A guided vehicle's tyre wears out and is replaced together with the ring that it is cast on. Design that ring. Positions are from the wheel's middle, positive toward the motor.

- Tyre: polyurethane, 210 mm outside, 16 mm thick, 65 mm wide at its foot.
- Hub: 168.06 mm across from -43 to -20.5 and 166.06 mm from there to its end face at 22, which has eight M6 threads, 18 mm deep, on a 155 mm circle.
- A fixed disc, 143 mm across, stands in front of the hub from 22.6 to 26. The ring must pass over it.
- Screw heads may not stand out past the tyre.
- It goes on and comes off with hand tools, from the motor side, under the vehicle.
- Loads: 6,870 N, 150 N m of drive at the peak, 161 N m when the brake closes, and sideways scrub when the wheel steers on the spot.
- 400 a year, plus spares.

The wheel load should go through a tight seat, not through screws. The ring grips the hub on two lands, 168 and 166 mm, each 12 mm wide and 0.06 mm tight. The load adds a peak pressure of 4/π x 6,870/(167 x 24) = 2.2 MPa, below the 3.5 MPa of the fit, so the seat stays closed under it. Between the lands the bore is clear.

I turn it from S355, which needs no hardening here. The body is 178 mm outside, with a 5 mm wall over the larger land. A 4 mm flange meets the hub's end and takes the eight screws; its 145 mm bore passes the disc. The flange lies 6.5 mm inside the edge, which hides the M6 heads.

Two more M6 holes in the flange have no thread behind them in the hub, so screws in them jack the ring off. Five grooves, 4 mm wide and 0.8 mm deep, key the polyurethane against sideways scrub.

The part in build123d (millimetres):

```python
"""Rim."""

import math
from build123d import *

def at_angle(radius, angle, centre=(0, 0)):
    return (centre[0] + radius * math.cos(math.radians(angle)), centre[1] + radius * math.sin(math.radians(angle)))


def polar(diameter, count, start=0, centre=(0, 0)):
    return [at_angle(diameter / 2, start + k * 360 / count, centre) for k in range(count)]


CLEARANCE = {2.5: 2.9, 3: 3.4, 4: 4.5, 5: 5.5, 6: 6.6, 8: 9}  # ISO 273 medium
WHEEL_W = 65
HUB_D = 166
HUB_TO = 22
HUB_STEP_D, LAND_W = 168, 12  # the rim is tight on two lands of different size, so that its screws draw it on and two more push it off
RIM_D = 178
RIM_MOUTH = 169
RIM_FLANGE_BORE = 145
RIM_FLOOR = 26
RIM_PCD, RIM_SCREW = 155, 6
RIM_HOLES, JACK_HOLES = polar(RIM_PCD, 8), polar(RIM_PCD, 2, -22.5)
RIM_GROOVE_D, RIM_GROOVES = 176.4, [(z - 2, z + 2) for z in range(-24, 25, 12)]  # they key the tread against the scrub of steering
RIM = [(HUB_STEP_D, -WHEEL_W / 2, 0.8), (RIM_D, -WHEEL_W / 2), (RIM_D, WHEEL_W / 2), (RIM_MOUTH, WHEEL_W / 2, 0.8), (RIM_MOUTH, RIM_FLOOR),
       (RIM_FLANGE_BORE, RIM_FLOOR, 0.4), (RIM_FLANGE_BORE, HUB_TO, 0.3), (HUB_D, HUB_TO), (HUB_D, HUB_TO - LAND_W), (HUB_STEP_D, HUB_TO - LAND_W - 2)]
BELOW = (Align.CENTER, Align.CENTER, Align.MAX)


def broken(corners):
    """The outline (radius, z) of a turned piece, with its chamfers."""
    points, out = [Vector(c[0] / 2, c[1]) for c in corners], []
    for k, corner in enumerate(corners):
        here, near = points[k], (points[k - 1], points[(k + 1) % len(points)])
        out += [here + (p - here).normalized() * corner[2] for p in near] if len(corner) > 2 else [here]
    return [(p.X, p.Y) for p in out]


def half_section(corners):
    with BuildSketch(Plane.XZ) as section:
        Polygon(*broken(corners), align=None)
    return section.sketch


def sleeve(bore, outside, low, high, edge=0):
    """Half the section of a plain ring or disc."""
    edge = (edge,) if edge else ()
    inner = edge if bore else ()
    return half_section([(bore, low, *inner), (outside, low, *edge), (outside, high, *edge), (bore, high, *inner)])


def from_above(points, z):
    return [Location((x, y, z)) for x, y in points]


def drilled(diameter, depth):
    Cylinder(diameter / 2, depth, align=BELOW, mode=Mode.SUBTRACT)


with BuildPart() as rim:
    revolve(half_section(RIM), Axis.Z)
    for span in RIM_GROOVES:
        revolve(sleeve(RIM_GROOVE_D, RIM_D + 1, *span), Axis.Z, mode=Mode.SUBTRACT)
    with Locations(*from_above(RIM_HOLES, RIM_FLOOR)):
        drilled(CLEARANCE[RIM_SCREW], RIM_FLOOR - HUB_TO)
    with Locations(*from_above(JACK_HOLES, RIM_FLOOR)):  # for pushing a worn wheel off
        drilled(RIM_SCREW, RIM_FLOOR - HUB_TO)

result = rim.part
```
